Close the right side of a wafer robot's base, in clean-room air where flaking paint is not allowed; 400 a year. Measure x to the right and y rearward from the lift axis, and z up from the mounting face. The skin stands between the base plate at z 25 and the top cover at z 706. In front it lies on a frame flange at x 145, y −74 to −55, with M4 threads at y −66, z 65, 270, 485 and 694. Behind, it lies on a return at x 168 that ends at y 76, with M4 nuts at y 66, z 126, 270, 485 and 688. A 64 × 34 connector passes at y 25, z 82, its M4 screws 83 × 32 apart, and an M8 air fitting at y −29, z 54. Both are backed by a 4 mm tapped plate, also held at y −29, z 92 and 128. A 100 × 140 door at y 6, z 631, with M4 screws 84 × 126 apart, must let a hand in.

The two landing faces lie 23 mm apart in x, so one sheet with a step can join them. I use 1 mm stainless 304, which needs no paint. At 400 a year it is laser-cut and gets two bends on the brake, without dies of its own. The step lies at y −51, just behind the flange, and stiffens the tall panel. Inside bend radii are 1.5 mm.

A 1 mm sheet holds barely more than one M4 thread. The connector's screws therefore pass through 4.5 mm holes into the plate behind, and the door's four holes are 5.4 mm, for clinch nuts. The door opening is 64 × 106 mm with 6 mm corners, which leaves sheet for those nuts all round. The connector's cut-out is 66 × 35 mm, a little over its insert. The long front and rear edges are broken by 0.2 mm, because fitters hold the cover there. The edges of the door opening are broken by 0.2 mm too, on both faces: left sharp from the laser, they would cut the hand that reaches in.

The model, in CadQuery:

```python
"""Right cover."""

import cadquery as cq

CLEARANCE = {2: 2.4, 2.5: 2.9, 3: 3.4, 4: 4.5, 5: 5.5, 6: 6.6, 8: 9}
CLINCH_HOLE = {3: 4.2, 4: 5.4}


def grid(dx, dy, centre=(0, 0)):
    return [(centre[0] + i * dx / 2, centre[1] + j * dy / 2) for i in (-1, 1) for j in (-1, 1)]


REAR = 76
PLATE_T = 25
TOP = 706  # the lands that carry the top covers
FLANGE_Y = -74
FLANGE_HALF = 145
SHEET = 1
BEND_R = 1.5
EDGE_BREAK = 0.2  # brushed off the long front and rear edges, and off the door opening on both faces
COVER_HALF = 169
STEP_Y = -51
EDGE_SCREWS = [(-66, z) for z in (65, 270, 485, 694)]
SIDE_SCREWS = [(REAR - 10, z) for z in (126, 270, 485, 688)]
HATCH_AT = (6, 631)
HATCH_OPENING = (64, 106)
HATCH_SCREWS = grid(84, 126, HATCH_AT)
SOCKET_AT, SOCKET_CUT = (25, 82), (66, 35)  # bulkhead housing, size 10B
SOCKET_SCREWS = grid(83, 32, SOCKET_AT)
PANEL_SCREWS = [(-29, 92), (-29, 128)]
AIR_AT = (-29, 54)


def drilled(x, points, d):
    """Drills through the sheet whose outer face is at x, at places (y, z)."""
    return cq.Workplane("YZ", origin=(x, 0, 0)).pushPoints(points).circle(d / 2).extrude(-SHEET)


def opening(centre, size, radius):
    """A rounded rectangular opening through the side."""
    return (
        cq.Workplane("YZ", origin=(COVER_HALF, 0, 0))
        .center(*centre)
        .rect(*size)
        .extrude(-SHEET)
        .edges("|X")
        .fillet(radius)
    )


OUTER_R = BEND_R + SHEET

# The section of the bent sheet
cover = (
    cq.Workplane("XY", origin=(0, 0, PLATE_T))
    .moveTo(FLANGE_HALF, FLANGE_Y)
    .lineTo(FLANGE_HALF, STEP_Y + SHEET - OUTER_R)
    .tangentArcPoint((FLANGE_HALF + OUTER_R, STEP_Y + SHEET), relative=False)
    .lineTo(COVER_HALF - OUTER_R, STEP_Y + SHEET)
    .tangentArcPoint((COVER_HALF - SHEET, STEP_Y + OUTER_R), relative=False)
    .lineTo(COVER_HALF - SHEET, REAR)
    .lineTo(COVER_HALF, REAR)
    .lineTo(COVER_HALF, STEP_Y + OUTER_R)
    .tangentArcPoint((COVER_HALF - OUTER_R, STEP_Y), relative=False)
    .lineTo(FLANGE_HALF + OUTER_R, STEP_Y)
    .tangentArcPoint((FLANGE_HALF + SHEET, STEP_Y + SHEET - OUTER_R), relative=False)
    .lineTo(FLANGE_HALF + SHEET, FLANGE_Y)
    .close()
    .extrude(TOP - PLATE_T)
    .edges("|Z and (<Y or >Y)")
    .chamfer(EDGE_BREAK)
)
cover = cover.cut(drilled(FLANGE_HALF + SHEET, EDGE_SCREWS, CLEARANCE[4]))
cover = cover.cut(drilled(COVER_HALF, SIDE_SCREWS, CLEARANCE[4]))

cover = cover.cut(opening(HATCH_AT, HATCH_OPENING, 6))
cover = cover.cut(opening(SOCKET_AT, SOCKET_CUT, 2))

(hatch_y, hatch_z), (hatch_w, hatch_h) = HATCH_AT, HATCH_OPENING
around = cq.selectors.BoxSelector(
    (COVER_HALF - SHEET - 1, hatch_y - hatch_w / 2 - 1, hatch_z - hatch_h / 2 - 1),
    (COVER_HALF + 1, hatch_y + hatch_w / 2 + 1, hatch_z + hatch_h / 2 + 1),
)
cover = cover.edges("not |X").edges(around).chamfer(EDGE_BREAK)  # a hand reaches in here

cover = cover.cut(drilled(COVER_HALF, HATCH_SCREWS, CLINCH_HOLE[4]))
cover = cover.cut(drilled(COVER_HALF, SOCKET_SCREWS + PANEL_SCREWS, CLEARANCE[4]))
cover = cover.cut(drilled(COVER_HALF, [AIR_AT], CLEARANCE[8]))

result = cover
```
